- Fixed pivot for a steering crank in a small outdoor robot.
- Datum: top face of a 4 mm steel bridge, with a 4.03 mm hole for this part. A lock nut 5 mm high goes under the bridge.
- The crank's brass sleeve has a 6.03 mm bore and is 34.8 mm long. It turns on this part just above the bridge and needs 0.2 mm of end play.
- The upper end sits in a nylon housing: a round recess 14.3 mm across and 1.5 mm deep, its floor 36.5 mm above the datum. An M3 × 8 screw comes down through 3 mm of nylon and a 0.5 mm washer.
- Worst load, in a kerb strike: 470 N sideways at 16 mm height and 750 N the other way at 2 mm.
- 60 a year.

Held only at its foot, a 6 mm pin would lean under the toe link's pull, so this one is fixed at both ends. Treated as merely pinned there, its upper support carries (470 × 16 − 750 × 2)/35 = 170 N. The moment is 170 × 19 = 3.2 N m, and the stress 150 MPa. That is within 303 stainless, which also turns freely and does not rust under the sleeve.

The 6 mm shank is 35 mm long between shoulder and flange, which gives the sleeve its 0.2 mm. The 14 mm flange, 1.5 mm thick, sits in the housing's recess and spreads the side load over nylon. An M3 hole in its head takes the screw.

Below the shoulder a 4 mm stud reaches down 10.5 mm, through bridge and nut. Its first 2.8 mm stay plain, so the bridge locates on a smooth diameter rather than on thread crests. Everything is turned from one bar, and then two flats are milled on the flange, 12 mm across. Without them the post is round all over, and no spanner can keep it from turning with the lock nut. The flange still covers the end of the sleeve. The recess hides the flats, so the nut is tightened before the housing goes on. The flats are left parallel to the side load: a round side then meets the nylon, and 170 N on 12 × 1.5 mm is 9 MPa, which nylon bears easily.

The part in OpenSCAD (millimetres):

```openscad
// Crank post. The origin is the middle of the flange's top face, 36.5 mm above the datum (the bridge's top face); z points up.

$fn = 96;

PITCH = 0.5;
POST_D = 6;
POST_FLANGE_D = 14;
POST_FLANGE_T = 1.5;
POST_FLATS = 12;  // across the flange, for the spanner that holds the post against its lock nut
POST_TOP = 123.5;
POST_STUD = 10.5;
TAIL_TOP = 83;  // the bridge lies from TAIL_TOP up and is BRIDGE_T thick
BRIDGE_T = 4;
BRIDGE_TOP = TAIL_TOP + BRIDGE_T;
SIDES = [1, -1];
TAP_D = 3;
TAP_DEPTH = 7;
eps = 0.01;

// A tapped hole, down from the origin: the thread, and the core drilled two pitches deeper.
module tapped(d, depth) {
    translate([0, 0, -depth - 2 * PITCH])
        cylinder(d = d - PITCH, h = depth + 2 * PITCH + eps);
    translate([0, 0, -depth])
        cylinder(d = d, h = depth + eps);
}

POST_FOOT = BRIDGE_TOP - POST_TOP;
POST_TIP = POST_FOOT - POST_STUD;
CRANK_POST = [
    [0, POST_TIP],
    [1.5, POST_TIP],
    [2, POST_TIP + 0.5],
    [2, POST_FOOT],
    [POST_D / 2, POST_FOOT],
    [POST_D / 2, -POST_FLANGE_T],
    [POST_FLANGE_D / 2, -POST_FLANGE_T],
    [POST_FLANGE_D / 2, 0],
    [0, 0]
];

difference() {
    rotate_extrude()
        polygon(CRANK_POST);
    for (s = SIDES)  // the flats; the side load runs along x
        translate([0, s * (POST_FLATS + POST_FLANGE_D) / 2, 0])
            cube([POST_FLANGE_D + 2 * eps, POST_FLANGE_D, 4 * POST_FLANGE_T], center = true);
    tapped(TAP_D, TAP_DEPTH);
}
```
